A hand screw moves a sliding bar in and out under an engine's gearbox. We need the piece that joins the screw's nut to the bar.

The bar is 50 mm wide with edges rounded to 5 mm. The screw's axis runs parallel to it, 39 mm above its top. The nut is round, 54 mm across, and has a spigot 36.06 mm in diameter and 30 mm long that must be held fast, with the shoulder seated. Taking the lift's axis as datum, that shoulder lies at 552 mm with the bar in mid-travel. The bar moves 30 mm each way, and the fixed sleeve it slides in ends at 520 mm and stands 5 mm above the bar's top. Behind, the bar is free to 970 mm; the gearbox is 100 mm above the screw.

The screw pushes with a few hundred newtons at most. Twelve a year.

The force is small, so this is a matter of holding a bore at the right height. A plain block of S235 does it, 50 mm wide like the bar, 75 mm high and 120 mm long, sawn from bar and tumbled. It is welded to the bar's top, where the rounded edges leave a groove for the weld on both sides.

Its front face is the nut's seat at 552 mm. With the bar fully in, it stops 2 mm short of the sleeve.

The seat for the spigot is 36 mm across, so the nut presses in with 0.06 mm, and 32 mm deep, so that the shoulder seats before the spigot bottoms. I bore it after welding, because the heat would tilt it against the screw. The sawn front face tilts with it, so in the same setting I skim it clean, a few tenths deep and 56 mm across round the bore; that clears the bar by 11 mm, and the shoulder seats all round. The thinnest walls are 7 mm at the sides. Even 500 N at 39 mm puts only 20 N m on the weld.

CAD program (CadQuery, mm):

```python
"""Tail lug."""

import cadquery as cq

BAR_Z = 1004
BAR = (100, 40)
TAIL_BAR = 50
TAIL_Z = BAR_Z + BAR[1] / 2
TAIL_LUG_Y = (552, 672)
TAIL_LUG_BORE = 32
SPINDLE_Z = 1088
TAIL_NUT_SPIGOT = (36, 30)

lug_z = (TAIL_Z + TAIL_BAR / 2 - SPINDLE_Z, 36)

lug = cq.Workplane("XY", origin=(0, TAIL_LUG_Y[0], lug_z[0])).box(
    TAIL_BAR,
    TAIL_LUG_Y[1] - TAIL_LUG_Y[0],
    lug_z[1] - lug_z[0],
    centered=(True, False, False),
)

bore = (
    cq.Workplane("XZ", origin=(0, TAIL_LUG_Y[0], 0))
    .circle(TAIL_NUT_SPIGOT[0] / 2)
    .extrude(-TAIL_LUG_BORE)
)

result = lug.cut(bore)
```
